- Holds the impellers of a seven-stage immersion pump at their heights on the shaft. 64,000 a year, eight per pump.
- Shaft: 12 mm ground, with two grooves that drive the impellers. The part is threaded on from the lower end and slides up to 210 mm.
- Impeller plates: 1 mm thick, at 21 mm pitch, with a 12.1 mm bore. One part fills each of the five upper spaces between two plates, and one stands between the top plate and a collar 20 mm above it. Two stand end to end below the lowest impeller and hold a priming screw 40 mm under it.
- Stationary guide plates surround the shaft above the six upper impellers. Their holes are 16 mm, and the part turns inside them at 3,500 rpm without touching.
- The shaft nut clamps the whole row with 4 kN.
- Works in water-based coolant with fines, 5 to 60 °C.

The 21 mm pitch less a 1 mm impeller plate leaves 20 mm, so that is the length. Two in a row also give the 40 mm down to the priming screw, and one part serves all eight places.

The bore is 12.2 mm. With 0.1 mm all round it slides along the shaft by hand. The outside is 15 mm, which leaves 0.5 mm to the guide plate's hole, or 0.4 mm if the spacer sits fully to one side. That keeps it from rubbing and still limits the leak along the shaft.

The end faces carry the clamp force: 4,000 N / (π/4 × (15² − 12.2²)) = 67 MPa, about a third of what 304 bears before it yields. The impellers are driven by the shaft's grooves, so the spacer needs no key or flat.

It is therefore a plain ring, cut from stainless 304 tube and faced to length on a lathe. 304 also withstands the coolant.

The part in CadQuery (millimetres):

```python
"""Spacer."""

import cadquery as cq

PITCH = 21
PLATE_T = 1
SPACER_BORE = 12.2
SPACER_D = 15
SPACER_L = PITCH - PLATE_T

result = (
    cq.Workplane("XY")
    .circle(SPACER_D / 2)
    .circle(SPACER_BORE / 2)
    .extrude(SPACER_L)
)
```
